Cables for a tilting welding table pass through the hollow shaft of its idler bearing. The shaft swings ±90° while the cables hang in a loop inside the column, so they bend and rub at the shaft's end.

Design a lining for that end:
- shaft bore 44 mm, 67 mm long; its end face is 60 mm across, with a 1 mm chamfer;
- it has to let through a 120 mm² welding return with its lug, 28 mm wide, and then a motor's power and encoder leads beside the cable: keep at least 36 mm clear;
- the cables leave the shaft downward and to the side;
- it turns with the shaft and must not work loose;
- it should insulate the shaft from a damaged lead;
- 150 a year, no mould.

A steel edge would cut the cables in time, so the lining ends in a bell mouth. Its flange is 56 mm across and 8 mm thick, and the bore opens into it with a 7 mm radius, over which the cables can bend to any side. The flange lies on the shaft's end face, inside its chamfer, and stops the bush from sliding in.

The tube is 43.8 mm outside for the 44 mm bore, which leaves 0.1 mm all round for glue. Sintering holds such a diameter only to about 0.3 mm either way, so a tube can come out at 44.1 mm and not go in; each is measured, and sanded down to 43.8 mm with coarse paper where it is larger. Its bore is 39 mm, so the wall is 2.4 mm and the clear way exceeds the 36 mm asked. It reaches 60 mm into the shaft, which covers nearly all the steel, and the far end of its bore is rounded too.

Nylon is tough and insulating. At 150 a year the piece is sintered from powder, which makes the bell mouth at no extra cost and needs no tool. Sintering leaves a grainy skin, which would wear the cables as they rub, so the bore and the bell mouth are sanded smooth before the bush is glued in. The outside stays rough for the glue.

The part in CadQuery (millimetres):

```python
"""Cable bush."""

import cadquery as cq

TRUNNION_WAY = 44
SLEEVE_BORE = TRUNNION_WAY - 5

bush = (
    cq.Workplane("XY")
    .circle(56 / 2)
    .extrude(-8)
    .faces(">Z")
    .workplane()
    .circle((TRUNNION_WAY - 0.2) / 2)
    .extrude(60)
    .faces(">Z")
    .workplane()
    .hole(SLEEVE_BORE)
)

bush = bush.faces("<Z").edges(cq.selectors.RadiusNthSelector(0)).fillet(7)
bush = bush.faces("<Z").edges(cq.selectors.RadiusNthSelector(-1)).fillet(1)
bush = bush.faces(">Z").edges(cq.selectors.RadiusNthSelector(0)).fillet(1.5)

result = bush
```
